Under a floor machine, two flat steel arms, each 30 mm high, raise a brush deck; their inner faces are 69.5 mm either side of the centre plane. Two cross members must tie them into a frame that doesn't rack sideways. One of the two also carries a 6 mm thick lever at its middle, which an actuator pushes with up to 2,000 N at up to 67 mm from the member's axis when the deck jams. The arms and lever are weldable steel and are painted together. We need 800 members a year.

A closed round section resists the lever's twist with the least steel, so both members are tube, 22 × 2 mm in S235, sawn square to 139 mm to fit between the arms. They are alike, though only one carries the lever: one length to cut and nothing to mix up.

The lever puts in 2,000 N × 67 mm = 134 Nm, half toward each arm. On a torsion modulus of 1,150 mm³ that is 58 MPa. As a simple beam the tube also bends with 2,000 × 139/4 = 70 Nm, or 120 MPa. Together they make about 157 MPa, against 235 MPa at yield.

At 22 mm across, the tube leaves 4 mm of each arm above and below it for the weld. It has no holes, as the lever slips over it.

CAD program (CadQuery, mm):

```python
"""Torque tube."""

import cadquery as cq

THICK_PLATE = 6
LUG_X = 62

LINK_X = LUG_X + THICK_PLATE + 1.5
TORQUE_TUBE = (22, 2)


result = (
    cq.Workplane("XY")
    .circle(TORQUE_TUBE[0] / 2)
    .circle(TORQUE_TUBE[0] / 2 - TORQUE_TUBE[1])
    .extrude(LINK_X, both=True)
)
```
